Sheets for the stator of an eight-pole servo motor; together they make a stack 70 mm long. All sizes are from the motor's axis.
- Housing: aluminium, bored 176 mm. By 120 °C it has grown 0.2 mm more than steel. The stack must still pass 80 N m to it then.
- A 4 mm pin in the housing, at the bottom, reaches in to radius 86.5 and sets the stack's angle.
- Rotor: 110.8 mm across, running at up to 5,000 rpm, so the field alternates at up to 333 Hz.
- Winding: 36 coils in two layers, each coil side 16 turns of two 1.0 mm wires, in 0.3 mm insulation and closed by a wedge. The wires go in through the slots' mouths.
- The stack is welded along its back.

We need 2.8 million a year.

At 333 Hz, eddy currents rule out thick sheet, so I take 0.5 mm electrical steel, M400-50A. Millions a year justify a progressive die that punches slots and bore, then blanks the ring.

The outside is 176.3 mm: 0.3 mm of interference cold, 0.1 mm left at 120 °C. The 112 mm bore leaves 0.6 mm of air round the rotor.

36 coils in two layers need 36 slots. The teeth have parallel sides, 5.2 mm wide, so that their flux density stays even, and the slots widen outward to radius 77.5. That gives each layer about 51 mm² for 25 mm² of copper. The 2.5 mm mouth lets the wires in. Behind the slots, 10.6 mm of iron carries the flux round to the next pole.

Six round grooves in the back take the weld seams below the surface. A 4.2 mm groove at the bottom clears the pin by 0.2 mm at its tip.

The part in CadQuery (millimetres):

```python
"""Stator lamination."""

import math
import cadquery as cq

STATOR_D = 176
DOWEL_D = 4
SHEET = 0.5
STATOR_BORE, SHRINK_FIT = 112, 0.3  # shrunk in at 160 C; at 120 C there is 0.1 left, which holds 800 N m
SLOTS = 36
SLOT_PITCH = 360 / SLOTS
TOOTH_W, SLOT_MOUTH = 5.2, 2.5
TIP_R = 57
SHOULDER_R = 58
SLOT_FLOOR_R = 77.5
SLOT_CORNER = 1.5
SEAMS, SEAM_R = 6, 2  # grooves for the stack's weld seams
GUIDE_PIN_IN = 1.5
GUIDE_PLAY = 0.2


def lean(depth, angle):
    """How far a face with that draft moves over that depth."""
    return depth * math.tan(math.radians(angle))


def slot_half(r, inset=0):
    """Half the slot's width at that radius, between teeth with parallel sides."""
    return lean(r, SLOT_PITCH / 2) - (TOOTH_W / 2 + inset) / math.cos(math.radians(SLOT_PITCH / 2))


def mirrored(half):
    return [(x, -y) for x, y in half] + half[::-1]


def slot_corners():
    return mirrored([(STATOR_BORE / 2 - 1, SLOT_MOUTH / 2), (TIP_R, SLOT_MOUTH / 2), (SHOULDER_R, slot_half(SHOULDER_R)), (SLOT_FLOOR_R, slot_half(SLOT_FLOOR_R))])


def stator_rim():
    return (
        cq.Workplane("XY")
        .circle((STATOR_D + SHRINK_FIT) / 2)
        .circle(STATOR_BORE / 2)
        .extrude(SHEET)
        .polarArray(STATOR_D / 2, SLOT_PITCH / 2, 360, SEAMS)
        .circle(SEAM_R)
        .cutThruAll()
        .pushPoints([(0, -STATOR_D / 2)])
        .rect(DOWEL_D + GUIDE_PLAY, 2 * (GUIDE_PIN_IN + GUIDE_PLAY))
        .cutThruAll()
    )


slot = (
    cq.Workplane("XY")
    .polyline(slot_corners())
    .close()
    .extrude(SHEET)
    .edges("|Z and >X")
    .fillet(SLOT_CORNER)
    .val()
)
slots = cq.Workplane("XY").polarArray(0, 0, 360, SLOTS).eachpoint(lambda loc: slot.moved(loc))

lamination = stator_rim().cut(slots)

result = lamination
```
